- Steadies a laser receiver's mast on a screed's blade. The receiver's height sets the floor, so the mast must not sway.
- Datum: top of the steel foot plate on which the post stands.
- The mast, 40 mm thick and 1,850 mm long, stands on the same foot, 50 mm beside the post's middle.
- A 30 mm square steel arm from the blade meets the post's side, its middle 15 mm above the datum.
- A cap and a clamp go on the post's top. The clamp grips the mast 19 mm above the post's end.
- Another clamp may sit on the mast from 400 mm up.
- Load: 110 N m about the mast's foot, from 3 g sideways on mast and receiver.
- Two a machine, 400 a year.

The higher the clamp, the smaller its force and the steadier the mast, but the second clamp needs its place from 400 mm up. A post of 255 mm puts the grip at 274 mm. There the clamp pushes with 110 / 0.274 = 400 N.

That bends the post most just above the arm, 244 mm lower, with 98 N m. Square tube of 30 x 30 x 3 has about 2,400 mm³, so the stress is 41 MPa in S235. The tube matches the arm's width, which gives the joint between them full-width welds.

Sawing to length is the whole job but for one hole. Foot and cap close both ends, so a 4 mm vent, 15 mm from the lower end, lets the air out during welding. It is on the side away from the arm.

The model, in CadQuery:

```python
"""Mast post. It lies along x with its middle at the origin: the end on the foot plate is x = -127.5, and the arm meets the side that faces -z."""

import cadquery as cq

TUBE_WALL, TUBE_R = 3, 5  # chassis tube
VENT_D = 4  # lets the air out of a tube that is welded shut
POST_TUBE = 30
MAST_POST_H = 255


def square_tube(length, size):
    """Tube along x."""
    inner = size - 2 * TUBE_WALL
    bore = cq.Workplane("XY").box(length, inner, inner).edges("|X").fillet(TUBE_R - TUBE_WALL)
    return cq.Workplane("XY").box(length, size, size).edges("|X").fillet(TUBE_R).cut(bore)


result = (
    square_tube(MAST_POST_H, POST_TUBE)
    .faces(">Z")
    .workplane(origin=(15 - MAST_POST_H / 2, 0, 0))
    .hole(VENT_D, TUBE_WALL + 1)
)
```
